A powered hand orthosis needs a soft strap that ties its load plate to the wrist and anchors the thumb's cord.

Positions run forward from the middle of the wrist band.
- Wrist: oval, 60.6 x 46.4 mm; the fit is adjustable.
- Load plate on the back of the hand: 2.4 mm thick, tail at 16 mm and 35 mm wide there, 52 mm wide at 50 mm. Another strap takes over from 50 mm.
- Foam pad under the plate: 3.2 mm thick, squeezed by about a third when worn; it stands out 2 mm round the plate.
- Two plate studs at 24 and 42 mm, 5.5 mm to the little-finger side of the middle: neck 4.4 mm, head 7.5 mm.
- A separate closing link, 2 mm thick, bridges the palm side. Its 3.6 mm holes lie at multiples of 14.5° round the wrist.
- Thumb cord: 2.8 mm, about 5 N, knotted behind its anchor on the thumb side.
- Worn for hours on skin and wiped clean. 100 a year.

Long skin contact, and studs that must button through, both ask for a soft rubber: compression-moulded silicone, with band, saddle, studs and cord eye in one piece.

The band is 20 mm wide and 2 mm thick on the palm side. Over the back, band and saddle grow to 3.6 mm, because the plate's tail lies in a pocket under the saddle, with 1.2 mm of silicone above it. The pocket has 0.2 mm of room round the plate. The saddle widens from 38 to 58 mm, so it covers the plate's edges by 3 mm a side. Radii of 9 mm ease the corners where it leaves the band.

The band stays open over 67° for the link. Five studs stand at multiples of the link's 14.5° step. Their 4.8 mm heads stretch through its holes, and 3.6 mm necks fill them. A sharp root would tear, but a flare over the lowest 1 mm would be 5.3 mm wide at the band's face, 0.8 mm a side too wide for the hole, and would prop the 2 mm link up against the head. So each neck has a root radius of 0.5 mm, which runs out in a flare inside the band. The root is 4.1 mm wide at the band's face, less than the heads that the link's soft holes stretch over, and 3.6 mm wide from 0.45 mm up. The neck is 2.2 mm long, which leaves the link 0.2 mm of room; at that height the root is 3.7 mm wide, and the hole's edge gives by only 0.1 mm. At the fifth stud, at 203°, the band already thickens toward the back and takes up about these 0.2 mm, so the soft link just fills the neck there. The eye's 3.8 mm hole passes the cord but not its knot.

The part in build123d (millimetres):

```python
"""Wrist strap. x runs forward, with the middle of the wrist band at x = -76; y points out of the back of the hand; z points to the thumb side, with the middle of the hand at z = 44.5."""

import functools
import math
from build123d import *

PLAY = 0.2
STRAP_T, SKIN_GAP = 2, 0.1
WRIST_X, WRIST_W = -76, 20
SADDLE_END, SADDLE_W, SADDLE_NECK = -26, 58, 38
PLATE_X, PLATE_RIM, PLATE_T, PLATE_LIFT = (-60, -16, -2.5), 3, 2.4, 1.6  # its tail lies in a pocket under the saddle, lifts it, and ends 16 short of the wrist
PLATE_CORNERS = (8, 2)
PLATE_STUDS = [(-52, 39), (-34, 39)]  # x, z
CUSHION_RIM = 2
BUTTON_NECK = 4.4
STUD_ANGLES, STUD_D, STUD_NECK, STUD_H = (29, 58, 87, 174, 203), 4.8, 3.6, 7  # from the thumb side round under the wrist
EYE_ANGLE = -5
WRIST_GAP = (98, 165)  # the link draws the strap's ends together: about 150 to 195 mm of girth
ARM_ROWS = [(-222, -116, 78, 28, 42, 42, 2, 0), (-188, -98, 70, 28, 39.5, 40, 2, 0), (-153, -79, 62, 28, 34, 36, 2, 0), (-117, -58, 52, 18, 28, 32, 2.1, 0),
            (-87, -42.5, 45, 0, 23.5, 30, 2.4, 0), (-66, -39.5, 45, 0, 23, 31, 2.4, 0), (-47, -33.5, 44.5, 0, 21, 37, 2.8, 0.1), (-28, -26, 44.5, 0, 15.5, 41.3, 3.2, 0.2),
            (-14, -25, 44.5, 0, 15, 42.2, 3.2, 0.21), (-1, -25, 44.5, 0, 14.5, 41.8, 3.2, 0.21), (9, -27, 44.5, 0, 11, 39, 3, 0.14), (14, -29, 44.5, 0, 4, 32, 2.6, 0.04)]
WRIST_ROW = (WRIST_X, -41, 45, 0, 23.2, 30.3, 2.4, 0)
TO_X = Rot(0, 90, 0)


def point(place, *p):
    return (place * Pos(*p)).position


def even(rows, count):
    """Rows at even steps on curves that pass through the given ones and never overshoot them."""
    steps = [math.dist(a, b) for a, b in zip(rows, rows[1:])]
    rates = [[(v - u) / h for u, v in zip(a, b)] for a, b, h in zip(rows, rows[1:], steps)]
    slopes = [rates[0], *([2 * p * q / (p + q) if p * q > 0 else 0 for p, q in zip(a, b)] for a, b in zip(rates, rates[1:])), rates[-1]]
    out = []
    for i in range(count):
        s, k = i * sum(steps) / (count - 1), 0
        while k < len(steps) - 1 and s > steps[k]:
            s, k = s - steps[k], k + 1
        t, h = s / steps[k], steps[k]
        out.append([(1 + 2 * t) * (1 - t) ** 2 * a + t * (1 - t) ** 2 * h * p + t * t * (3 - 2 * t) * b + t * t * (t - 1) * h * q
                    for a, b, p, q in zip(rows[k], rows[k + 1], slopes[k], slopes[k + 1])])
    return out


def skin_point(row, angle, grow, lift=0):
    """A point round the arm, by its angle from the thumb side toward the palm; lift raises the back of the hand only."""
    x, y, z, turn, thick, wide, full, arch = row
    s, c = -math.sin(math.radians(angle)), math.cos(math.radians(angle))
    r = (abs(s) ** full + abs(c) ** full) ** (-1 / full)
    across = r * c * (wide + grow)
    return point(Location((x, y, z), (0, 0, turn)), 0, r * s * (thick + grow + (arch * across + lift if s > 0 else 0)), across)


@functools.cache
def arm_body(grow=0, lift=0, sink=0):
    """Without sink, the form that the straps and the plate lie on; with it, the wearer's own, whose back lies under the pad."""
    with BuildPart() as arm:
        outlines = []
        for row in even(ARM_ROWS, 32):
            back = lift - sink * min(max((row[0] - WRIST_X) / (PLATE_X[0] - CUSHION_RIM - WRIST_X), 0), 1)
            outlines.append(Edge.make_spline([skin_point(row, 200 + 20 * k, grow, back) for k in range(18)], periodic=True, parameters=list(range(19))))
        loft([Face(Wire([outline])) for outline in outlines])
    return arm.part


def on_wrist(angle):
    """A place on the wrist strap's outside, with z pointing outward."""
    before, here, after = [skin_point(WRIST_ROW, angle + step, SKIN_GAP + STRAP_T) for step in (-2, 0, 2)]
    return Plane(here, x_dir=(1, 0, 0), z_dir=(after - before).cross(Vector(1, 0, 0))).location


def wrist_sector(start, end, width):
    with BuildPart() as sector:
        with BuildSketch(Plane(WRIST_ROW[:3], x_dir=(0, 0, 1), z_dir=(1, 0, 0))):
            Polygon((0, 0), *[tuple(Vector(60, 0).rotate(Axis.Z, a))[:2] for a in (start + (end - start) * k / 4 for k in range(5))], align=None)
        extrude(amount=width / 2, both=True)
    return sector.part


BACK = Plane((0, 10, ARM_ROWS[-1][2]), x_dir=(1, 0, 0), z_dir=(0, -1, 0))  # looks down on the back of the hand


def saddle_half_width(x):
    front = WRIST_X + WRIST_W / 2
    return (SADDLE_NECK + (SADDLE_W - SADDLE_NECK) * (x - front) / (SADDLE_END - front)) / 2


@functools.cache
def plate_studs():
    """Places on the saddle's outside, with z pointing outward."""
    hits = [arm_body(SKIN_GAP + STRAP_T, PLATE_LIFT).find_intersection_points(Axis((x, BACK.origin.Y, z), BACK.z_dir))[0] for x, z in PLATE_STUDS]
    return [Plane(at, z_dir=normal).location for at, normal in hits]


def plate_block(grow, lift=PLATE_T):
    """The plate, its pocket in the saddle or its pad, solid down into the hand."""
    tail, waist, front = PLATE_X
    with BuildPart() as block:
        with BuildSketch(BACK) as plan:
            half = [(x, saddle_half_width(min(x, waist)) - PLATE_RIM + grow) for x in (tail - grow, waist, front + grow)]
            Polygon(*[(x, -z) for x, z in half], *half[::-1], align=None)
            for corners, radius in zip(plan.vertices().group_by(Axis.X), (PLATE_CORNERS[0], *PLATE_CORNERS)):
                fillet(corners, radius + grow)
        extrude(amount=40)
        add(arm_body(SKIN_GAP, lift), mode=Mode.INTERSECT)
    return block.part


front, neck = WRIST_X + WRIST_W / 2, SADDLE_NECK / 2
with BuildPart() as strap:
    with BuildSketch(BACK) as plan:
        half = [(front - WRIST_W, 45), (front, 45), (front, neck), (SADDLE_END, SADDLE_W / 2)]
        Polygon(*[(x, -z) for x, z in half], *half[::-1], align=None)
        fillet(plan.vertices().filter_by(lambda v: abs(v.Y) < neck + 1), 9)
    extrude(amount=45)
    with Locations((WRIST_X, WRIST_ROW[1], BACK.origin.Z)):
        Box(WRIST_W, 80, 90)
    add(arm_body(SKIN_GAP + STRAP_T, PLATE_LIFT), mode=Mode.INTERSECT)
    add(wrist_sector(*WRIST_GAP, 2 * WRIST_W), mode=Mode.SUBTRACT)
    with BuildPart(mode=Mode.PRIVATE) as stud:
        with BuildSketch(Plane.XZ) as profile:
            r = STUD_D / 2
            Polygon((0, -1.4), (r + 1.4, -1.4), (STUD_NECK / 2, 0.2), (STUD_NECK / 2, STRAP_T + 0.2), (r, STRAP_T + 0.3), (r, STUD_H), (0, STUD_H), align=None)
            fillet(profile.vertices().group_by(Axis.Y)[-1].sort_by(Axis.X)[-1], 1.2)
            fillet(profile.vertices().sort_by_distance((STUD_NECK / 2, 0.2))[0], 0.5)  # a sharp root would tear, and a taller one would prop up the link
        revolve(axis=Axis.Z)
    with Locations(*[on_wrist(angle) for angle in STUD_ANGLES]):
        add(stud.part)
    with Locations(on_wrist(EYE_ANGLE) * Pos(0, 0, 2) * TO_X):
        Torus(3.4, 1.5)
    with Locations(*plate_studs()):
        Cylinder(BUTTON_NECK / 2, 2 * STRAP_T, mode=Mode.SUBTRACT)
    add(plate_block(PLAY), mode=Mode.SUBTRACT)
    add(arm_body(SKIN_GAP), mode=Mode.SUBTRACT)

result = strap.part
```
